- Carries the tyre of an AGV drive wheel and joins it to the axle. Datum: the wheel's inner side, z outward.
- Tyre: bonded on a seat 130 mm across and 45 wide, from z 0.
- Axle: 20 mm, less 0.03 for a sliding fit, from a shoulder at z 11.5 to its end at z 40.
- A keyless locking assembly, 20 x 47 mm, fills z 17.5 to 37.5 and presses outward on the hub. Its eight M6 heads, on a 34 mm circle, rise 6 mm further and are tightened from outside.
- Gearbox behind: a round boss 62 mm across reaches z 8.5.
- 1,500 N on the tread, 28 N m peak.
- Factory floors, with damp and dirt.
- 500 a year.

Two things fight for the middle of this wheel: the gearbox's boss from behind and the locking assembly from outside. The back is hollowed to z 11.5 across 110 mm, which leaves 3 mm to the boss. A pocket 52 mm across and 6 deep in front keeps the screw heads 1.5 mm inside the face.

The locking assembly needs a stiff wall to press on, so the hub is C45 steel with 9 mm round the 47 mm seat. The assembly doesn't centre well by itself; a 20 mm bore, 6 mm long, behind it does that.

Between boss and rim, ring recesses from both sides leave a 10 mm web close under the tyre's middle, and the rim is 10 mm thick too. The blank is turned from a sawn disc and the recesses are milled. Chrome keeps rust off, with the tyre's seat masked for the bond. The 20 mm bore and the 47 mm seat are masked too, and lightly oiled when the wheel goes on: 0.02 mm of plating would narrow the bore by 0.04, and the axle has only 0.03 of play in it.

The part in build123d (millimetres):

```python
"""Wheel hub."""

import math
from build123d import *

LEAD_IN = 0.5
WHEEL_W = 45
RIM_D = 130
RECESS_D, BOSS_D, WEB_Z, WEB_T, RECESS_R = 110, 65, 20, 10, 3
POCKET_D, POCKET_DEPTH = 52, 6
HUB_BACK, HUB_PILOT_L = 11.5, 6
LOCK_BORE = 20
LOCK_D = 47


def eased(before, corner, after):
    """The points that stand for a corner: itself, the two ends of its chamfer, or three points on its rounding."""
    at, size = Vector(corner[:2]), corner[2] if len(corner) == 3 else 0
    if not size:
        return [at]
    back, on = ((Vector(c[:2]) - at).normalized() for c in (before, after))
    if size > 0:
        return [at + back * size, at + on * size]
    half = math.radians(back.get_angle(on)) / 2
    reach = -size / math.tan(half)
    return [at + back * reach, at + (back + on).normalized() * (size - size / math.sin(half)), at + on * reach]


def outline(corners, plane=Plane.XY):
    """A closed outline. A corner is (u, v), or (u, v, size): chamfered, or rounded if the size is negative."""
    runs = [eased(corners[k - 1], corner, corners[(k + 1) % len(corners)]) for k, corner in enumerate(corners)]
    with BuildSketch(plane) as sketch:
        with BuildLine():
            for run, following in zip(runs, runs[1:] + runs[:1]):
                if len(run) == 3:
                    ThreePointArc(*run)
                elif len(run) == 2:
                    Line(*run)
                Line(run[-1], following[0])
        make_face()
    return sketch.sketch


def section(corners):
    """Half section (radius, z) of a turned piece."""
    return outline(corners, Plane.XZ)


def hub_corners():
    """The turned blank; the two ring recesses are sunk into it."""
    rim, recess, pilot, seat, pocket = RIM_D / 2, RECESS_D / 2, LOCK_BORE / 2, LOCK_D / 2, POCKET_D / 2
    return [(pilot, HUB_BACK, LEAD_IN), (recess, HUB_BACK), (recess, 0, LEAD_IN), (rim, 0), (rim, WHEEL_W), (pocket, WHEEL_W, LEAD_IN), (pocket, WHEEL_W - POCKET_DEPTH),
            (seat, WHEEL_W - POCKET_DEPTH, LEAD_IN), (seat, HUB_BACK + HUB_PILOT_L), (pilot, HUB_BACK + HUB_PILOT_L, LEAD_IN)]


boss, recess = BOSS_D / 2, RECESS_D / 2
with BuildPart() as hub:
    revolve(section(hub_corners()), Axis.Z)
    for floor, mouth in ((WEB_Z, HUB_BACK), (WEB_Z + WEB_T, WHEEL_W)):
        revolve(section([(boss, floor, -RECESS_R), (recess, floor, -RECESS_R), (recess, mouth), (boss, mouth)]), Axis.Z, mode=Mode.SUBTRACT)
    face_edges = hub.edges().filter_by(GeomType.CIRCLE).group_by(Axis.Z)[-1]
    chamfer([e for e in face_edges if boss - 0.1 < e.radius < recess + 0.1], LEAD_IN)

result = hub.part
```
